At the foot of a welding head's grip, beside the hoses, a lug is wanted for an oval ring with a small snap hook. The foot ends in a port face; square to it, a flat front face runs back about 10 mm and has two M2 threads, 3 mm from the port face and 5 mm to each side of the middle. The middle hose fitting comes out of the port face with a hexagon, 8 mm across flats and 3 mm long, whose corners come to 0.7 mm inside the plane of the front face; its round nut beyond, 8.6 mm in diameter, stays 1 mm inside. The ring, of 1.6 mm wire and 10 mm wide between wire centres, must swing freely and fold back along the foot. Head, hoses and cables may hang from it, 1.1 kg × 9.81 = 11 N, in dusty workshops; 1,500 a year.

A flat flange takes the screws, and an upright web takes the ring. Both are milled from one piece of aluminium 6061-T6, then anodised.

The flange is 16 × 6 mm and 1.8 mm thick, and lies wholly on the foot. Its screws are countersunk, because the ring's long sides pass right over them when it folds back. Raised heads would hold it off.

The web is 3.5 mm thick and reaches 7.3 mm past the port face. It stays outside the plane of the front face, so it clears the middle hose fitting by 0.7 mm at the hexagon's corners, and by 1 mm at the nut. Its 2.5 mm cross hole lets the 1.6 mm ring swing loosely.

The web is 6.5 mm high, and the hole lies 3 mm beyond the foot's edge. Pulled sideways, the hanging load bends the web with 6 × 11 × 3 / (6.5 × 3.5²) = 2.5 N/mm², so strength does not set these sizes. The web's outer corners are rounded by 0.5 mm.

The part in build123d (millimetres):

```python
"""Hook lug. The origin is the middle of the port face, on the middle hose fitting's axis, and x runs out of that face.
The foot's front face lies at z = -5.3, and the lug stands on it toward -z."""

from collections import namedtuple
from math import radians, tan
from build123d import *

FOOT_HALF = 5.3
INSERT_D = 5
LUG_T, LUG_HALF, LUG_END, LUG_AT = 1.8, 1.75, 7.3, [(-3, -5), (-3, 5)]
HOOK_AT = (3, -8.7)
Y = Vector(0, 1, 0)
Z = Vector(0, 0, 1)
PITCH = {2: 0.4, 2.5: 0.45, 3: 0.5, 4: 0.7, INSERT_D: 0.5, 6: 1}
Outline = namedtuple("Outline", "plane corners start end")  # corners (a, b, radius), extruded from start to end
Holes = namedtuple("Holes", "spots way d depth kind", defaults=["drill"])  # drill, flat, bore, ream, tap, flat tap, sink


def box(a0, a1, b0, b1, radius=0):
    return [(a0, b0, radius), (a1, b0, radius), (a1, b1, radius), (a0, b1, radius)]


def mirrored(corners):
    return corners + [(a, -b, radius) for a, b, radius in reversed(corners)]


def sketch_of(outline):
    with BuildSketch(outline.plane.offset(outline.start), mode=Mode.PRIVATE) as sketch:
        Polygon(*[c[:2] for c in outline.corners], align=None)
        for a, b, radius in outline.corners:
            if radius:
                fillet(sketch.vertices().sort_by_distance((a, b, 0))[0], radius)
    return sketch.sketch


def pad(outline, mode=Mode.ADD):
    extrude(sketch_of(outline), outline.end - outline.start, dir=outline.plane.z_dir, mode=mode)


def spin(points, plane=Plane.XY, mode=Mode.ADD):
    """Revolves (x, diameter) points about the plane's x axis."""
    with BuildSketch(plane, mode=Mode.PRIVATE) as sketch:
        Polygon(*[(x, d / 2) for x, d in points], align=None)
    revolve(sketch.sketch, Axis(plane.origin, plane.x_dir), mode=mode)


def pilot(holes):
    """Diameter and depth of the drill that goes before a tap or reamer."""
    if "tap" in holes.kind:
        return holes.d - PITCH[holes.d], holes.depth + 1.8 * PITCH[holes.d]
    if holes.kind == "ream":
        return round(holes.d - 0.2, 1), holes.depth + 0.6
    return holes.d, holes.depth


def drill(*groups):
    for holes in groups:
        core, deep = pilot(holes)
        point = 0 if holes.kind in ("flat", "flat tap", "bore") else core / 2 * tan(radians(20))
        mouth = [(0, holes.d), (holes.depth, holes.d)]
        if holes.kind == "sink":
            mouth = [(0, holes.d + 2.3), (1.15, holes.d), (deep, holes.d)]
        steps = mouth + ([(holes.depth, core), (deep, core)] if core < holes.d else [])
        for p in holes.spots:
            plane = Plane(p, x_dir=holes.way, z_dir=Plane(p, z_dir=holes.way).x_dir)
            spin([(0, 0), *steps, (deep + point, 0)], plane, Mode.SUBTRACT)


LUG_FLANGE = Outline(Plane.XY, mirrored([(-6, 8, 1), (0, 8, 1), (0, LUG_HALF, 1.6), (LUG_END, LUG_HALF, 0.5)]), -FOOT_HALF - LUG_T, -FOOT_HALF)
LUG_WEB = Outline(Plane.XY, box(-4.7, LUG_END, -LUG_HALF, LUG_HALF, 0.5), -11.8, -FOOT_HALF)
LUG_HOLES = {
    "screws": Holes([(x, y, LUG_FLANGE.start) for x, y in LUG_AT], Z, 2.2, LUG_T + 0.3, "sink"),
    "hook": Holes([(HOOK_AT[0], -LUG_HALF, HOOK_AT[1])], Y, 2.5, 2 * LUG_HALF + 0.5)}

with BuildPart() as lug:
    pad(LUG_FLANGE)
    pad(LUG_WEB)
    drill(*LUG_HOLES.values())

result = lug.part
```
